- Carries torque from a gearbox's hollow output to an overhung track sprocket.
- Datum: the inboard end of the gearbox's sleeve. Distances run outboard.
- Sleeve: 0 to 112 mm, bore 25 H8, 8 mm keyway throughout.
- A loose 7.2 mm spacer follows the sleeve.
- Bearing ring: bore 25 mm, 119.2 to 153.3 mm, load centre at 139 mm.
- Frame plate: 155 to 160 mm, with a 42 mm hole.
- Sprocket hub: 178 to 222 mm, bore 30 mm, 8 mm keyway.
- An M10 bolt and a washer at each end clamp sleeve and hub endways with 27 kN. The shaft must not touch the washers.
- Loads: 150 N m peak, 95 rpm either way; 3 kN across the shaft at 200 mm.
- It goes in from the sprocket's side, with mud beyond the plate.
- 1,000 a year.

The sprocket's 3 kN acts 61 mm beyond the bearing's centre, so the 25 mm shaft bends with 183 N m, or 119 MPa. Torsion and the inboard bolt's 27 kN raise this to about 194 MPa. The bending reverses at every turn, beside a sharp step, so I turn the shaft from quenched and tempered 42CrMo4.

A 35 mm collar fills the space from 153.3 to 178 mm. The inboard bolt draws sleeve, spacer and bearing ring against one side of it, and the outboard bolt draws the sprocket against the other. It passes through the frame plate's hole with 3.5 mm all round.

The shaft is 220 mm long and ends 1 mm inside both sleeve and hub, so the washers clamp those and not the shaft. Both ends are tapped M10, 22 mm deep.

The sleeve's key is 50 mm long. At 150 N m it carries 12 kN on 42 × 3 mm, which is 95 MPa. The sprocket's 32 mm key sees 139 MPa.

The part in CadQuery (millimetres):

```python
"""Drive shaft. z runs outboard from the chassis' middle; the brief's datum, the sleeve's inboard end, is at z = 175."""

import math
import cadquery as cq

SLIP = 0.03  # taken off a shaft or spigot that is pushed in by hand
TRACK_X, GEARBOX_X = 375, 231
SPROCKET_HUB_L = 44
SPROCKET_BORE = 30
PLATE = 5
BEAM_W = 80
PLATE_X = TRACK_X - BEAM_W / 2 - PLATE  # the inner side plates' inboard face
UNIT_I = 16  # height of the bearing's middle
UNIT_B = 34.1  # inner ring's length
UNIT_SHORT = 14.3  # inner ring from the middle to its short end
UNIT_RING = (UNIT_I - UNIT_SHORT, UNIT_I - UNIT_SHORT + UNIT_B)  # the inner ring's ends, from the flange's back
SLEEVE_HALF = 56
SLEEVE_BORE = 25
SHAFT_FROM, SHAFT_TO = GEARBOX_X - SLEEVE_HALF + 1, TRACK_X + SPROCKET_HUB_L / 2 - 1
COLLAR_D, COLLAR_FROM, COLLAR_TO = 35, PLATE_X - UNIT_RING[0], TRACK_X - SPROCKET_HUB_L / 2
KEY_8 = (8, 7, 4, 3.3)
SLEEVE_KEY_L = 50
SLEEVE_KEY_X = GEARBOX_X + 20
HUB_KEY_L = 32


def section(points):
    """Half the section of a round piece, as (radius, z)."""
    return cq.Workplane("XZ").polyline(points).close()


def tapped(d, pitch, top, bottom):
    """A blind thread at its major diameter, with the tap drill's run-on."""
    way, core = math.copysign(1, bottom - top), (d - pitch) / 2
    end = bottom + way * 2 * pitch
    half = section([(0, top), (d / 2, top), (d / 2, bottom), (core, bottom), (core, end), (0, end + way * 0.6 * core)])
    return half.revolve(360, (0, 0, 0), (0, 1, 0))


def shaft_keyway(key, length, shaft_d, z):
    """A closed keyway on the +x side of a shaft."""
    floor = cq.Plane(origin=(shaft_d / 2 - key[2], 0, z), xDir=(0, 0, 1), normal=(1, 0, 0))
    return cq.Workplane(floor).slot2D(length, key[0]).extrude(key[1])


SHAFT_R, SEAT_SHAFT_R = (SLEEVE_BORE - SLIP) / 2, (SPROCKET_BORE - SLIP) / 2
DRIVE_SHAFT = [(0, SHAFT_FROM), (SHAFT_R - 1, SHAFT_FROM), (SHAFT_R, SHAFT_FROM + 1), (SHAFT_R, COLLAR_FROM), (COLLAR_D / 2, COLLAR_FROM), (COLLAR_D / 2, COLLAR_TO),
               (SEAT_SHAFT_R, COLLAR_TO), (SEAT_SHAFT_R, SHAFT_TO - 1), (SEAT_SHAFT_R - 1, SHAFT_TO), (0, SHAFT_TO)]
SHAFT_TAP = 22

shaft = (
    section(DRIVE_SHAFT)
    .revolve(360, (0, 0, 0), (0, 1, 0))
    .cut(tapped(10, 1.5, SHAFT_FROM, SHAFT_FROM + SHAFT_TAP))
    .cut(tapped(10, 1.5, SHAFT_TO, SHAFT_TO - SHAFT_TAP))
    .cut(shaft_keyway(KEY_8, SLEEVE_KEY_L, SLEEVE_BORE, SLEEVE_KEY_X))
    .cut(shaft_keyway(KEY_8, HUB_KEY_L, SPROCKET_BORE, TRACK_X))
)

result = shaft
```
